The battery of a survey drone is changed in the field through an opening in the top of its nose. This part closes that opening. Coordinates in mm: y forward, z up from the keel, x from the centre plane.

- Hatch outline: on the crown from y = 31 to 213, down each flank to a curve through (y 20, z 96), (120, 76) and (204, 50). The opening is 0.5 mm larger all round.
- Hull outside, as half width / crown height: 54/127 at y = 10, 50/111 at y = 120, 29/69 at y = 225. The part lies flush.
- A ledge runs round the opening and reaches 2 mm under the hatch, its face 1.5 mm and its underside 2.7 mm below the outer surface.
- M3 threaded inserts in the nose at x = ±34.7, y = 190, z = 61.8, square to the skin, start 8.3 mm deep. Each sits in a boss whose face, 4.3 mm deep, carries the hatch; a 4.6 mm hole leads from there down to the insert.
- Thumb screws: M3, head 8 mm across, then an 8 mm neck and 4 mm of thread.
- Opens without tools; nothing may come loose.
- Air suction: about 7 N.
- Fair weather, −20 °C upward. 60 a year.

Sixty curved shells a year don't pay for a mould, so I print it in PA12 powder, standing on end to keep layer steps off the crown. The skin is 1.2 mm thick, which leaves 0.3 mm over the ledge for print error.

Four screws would be slow in the field. Instead two tongues, 8 mm wide and 1.6 mm thick, reach about 2 mm under the ledge at the rear. Their tops lie 3.1 mm below the surface, 0.4 mm clear of the ledge, so the hatch tips in and hooks. Only the front needs fastening.

There, each thumb screw passes a pad 8 mm across and 4.3 mm deep. The pad's 4 mm hole takes an M3 insert of its own. A screw with a turned-down neck, once threaded through that insert, can't fall out. A shallow 8.4 mm spot face gives its head a flat seat on the curved skin. With 7 N shared by tongues and screws, the thin skin is enough.

A loosened screw's thread still stands 4 mm below the pad, in the nose's 4.6 mm hole. The screws lie only 25° above level, so their threads would catch there after 0.8 mm when the hatch tips up. Once loose, each screw is therefore drawn out by hand and turned on eight times. At 0.5 mm a turn, that takes all 4 mm of its thread up into the hatch's own insert. There it stays, level with the pad's underside, while the hatch swings open and shut again. Only eight more turns would bring it out, and the nose's round holes can stay as they are.

The part in CadQuery (millimetres):

```python
"""Front hatch. Two tongues hook under the deck behind, and two thumb screws hold its front."""

import math
import cadquery as cq

HULL = dict(full=(2.0, 2.8), rows=[  # y, half width, keel, crown, height of the widest line
    (-532, 5.5, 45, 59, 52), (-515, 9, 41, 66, 53), (-480, 13.5, 37, 73, 54), (-430, 15.5, 34, 78, 55), (-340, 17, 35, 80, 56),
    (-290, 19, 35, 83, 56), (-250, 22, 33, 86, 56), (-206, 27, 28, 92, 56), (-155, 36, 20, 101, 55), (-107, 45, 11, 110, 54),
    (-45, 52, 3, 121, 53), (10, 54, 0, 127, 52), (70, 53, 2, 124, 52), (120, 50, 6, 111, 50), (177, 41, 13, 88, 47),
    (225, 29, 23, 69, 45), (258, 16, 32, 57, 44), (274, 5, 39, 49, 44)])  # tip of the nose
WALL = 1.2
LEDGE = 2
FRONT_HATCH = [(36, 140), (20, 96), (120, 76), (204, 50), (240, 140)]
SPOT = 0.3  # spot face under a cover's screw
CAUGHT = dict(head=8.4, hole=4, pad=8, deep=4.3)  # the front hatch's two captive thumb screws: three diameters, and the depth of the pad
HOOK_Y, HOOK_TURN, HOOK_W, HOOK_LIP = 31, 72, 8, (-4.7, -3.1)  # the front hatch's tongues under the deck


def block(place, x0, x1, width, z0, z1):
    return (
        cq.Workplane(place)
        .workplane(offset=z0)
        .center(x0, 0)
        .box(x1 - x0, width, z1 - z0, centered=(False, True, False))
    )


def post(place, d, z0, z1):
    return cq.Workplane(place).workplane(offset=z0).circle(d / 2).extrude(z1 - z0)


def frame(origin, x, z):
    """A place from its origin, its z axis and the way its x axis leans."""
    z = z.normalized()
    return cq.Plane(origin, x - z * x.dot(z), z)


def both(place):
    """The left and the right place of a piece that is symmetric along its own y axis."""
    flip = lambda v: cq.Vector(-v.x, v.y, v.z)
    return [frame(flip(place.origin), flip(place.xDir), flip(place.zDir)), place]


def blend(rows, s):
    """The row at s, on curves that pass through the given rows and never overshoot them."""
    k = min(max(sum(row[0] <= s for row in rows) - 1, 0), len(rows) - 2)
    rates = [[(b - a) / (q[0] - p[0]) for a, b in zip(p, q)] for p, q in zip(rows, rows[1:])]
    slopes = [[2 * p * q / (p + q) if p * q > 0 else 0 for p, q in zip(rates[max(i - 1, 0)], rates[min(i, len(rates) - 1)])] for i in (k, k + 1)]
    h = rows[k + 1][0] - rows[k][0]
    t = (s - rows[k][0]) / h
    return [(1 + 2 * t) * (1 - t) ** 2 * a + t * (1 - t) ** 2 * h * p + t * t * (3 - 2 * t) * b + t * t * (t - 1) * h * q
            for a, b, p, q in zip(rows[k], rows[k + 1], *slopes)][1:]


def pod_point(body, y, turn, inset=0.0):
    """A point on a hull, `turn` degrees up from its widest line and `inset` under its skin."""
    half, keel, crown, mid = blend(body["rows"], y)
    slant = [math.hypot(1, (b - a) / 6) for a, b in zip(blend(body["rows"], y - 3), blend(body["rows"], y + 3))]
    across, up = math.cos(math.radians(turn)), math.sin(math.radians(turn))
    high, power = (crown - mid - inset * slant[2], body["full"][0]) if up > 0 else (mid - keel - inset * slant[1], body["full"][1])
    reach = (abs(across) ** power + abs(up) ** power) ** (-1 / power)
    return cq.Vector((half - inset * slant[0]) * reach * across, y, mid + high * reach * up)


def pod_section(body, y, inset=0.0):
    points = [pod_point(body, y, turn, inset) for turn in range(-162, 198, 18)]
    return cq.Wire.assembleEdges([cq.Edge.makeSpline(points, periodic=True, parameters=list(range(len(points) + 1)))])


def pod(body, y0, y1, inset=0.0, pitch=14):
    count = math.ceil((y1 - y0) / pitch)
    sections = [pod_section(body, y0 + (y1 - y0) * k / count, inset) for k in range(count + 1)]
    return cq.Workplane(obj=cq.Solid.makeLoft(sections))


def pod_seat(body, y, turn, toward):
    """A screw's place on the skin: z points out, x toward the cover's opening."""
    along = pod_point(body, y + 1, turn) - pod_point(body, y - 1, turn)
    around = pod_point(body, y, turn + 1) - pod_point(body, y, turn - 1)
    return frame(pod_point(body, y, turn), toward, along.cross(around))


FORE = cq.Vector(0, 1, 0)
HATCH_LIFT = cq.Vector(0, 0.37, 1)
FRONT_HATCH_SEATS, FRONT_HATCH_HOOKS = both(pod_seat(HULL, 190, 25, HATCH_LIFT)), both(pod_seat(HULL, HOOK_Y, HOOK_TURN, FORE))


def side_outline(points, half=70):
    """A cover's outline as seen from the side, run across the body."""
    return (
        cq.Workplane("YZ")
        .moveTo(*points[1])
        .lineTo(*points[0])
        .lineTo(*points[4])
        .lineTo(*points[3])
        .threePointArc(points[2], points[1])
        .close()
        .extrude(half, both=True)
        .edges("|X")
        .fillet(8)
    )


def span_of(body, points):
    return min(p[0] for p in points) - 5, min(max(p[0] for p in points) + 5, body["rows"][-1][0])


def door(body, points, seats, fixing):
    """A flush cover, cut from the skin, with a pad under each screw."""
    y0, y1 = span_of(body, points)
    room = pod(body, y0, y1, WALL)
    for seat in seats:
        room = room.cut(post(seat, fixing["pad"], -fixing["deep"], 1))
    part = pod(body, y0, y1).intersect(side_outline(points)).cut(room)
    for seat in seats:
        part = part.cut(post(seat, fixing["head"], -SPOT, 2))
        part = part.cut(post(seat, fixing["hole"], -fixing["deep"] - 1, 0))
    return part


hatch = door(HULL, FRONT_HATCH, FRONT_HATCH_SEATS, CAUGHT)
for hook in FRONT_HATCH_HOOKS:
    hatch = hatch.union(block(hook, LEDGE + 1.5, LEDGE + 7, HOOK_W, HOOK_LIP[0], -WALL / 2))
    hatch = hatch.union(block(hook, -LEDGE, LEDGE + 7, HOOK_W, *HOOK_LIP))

result = hatch
```
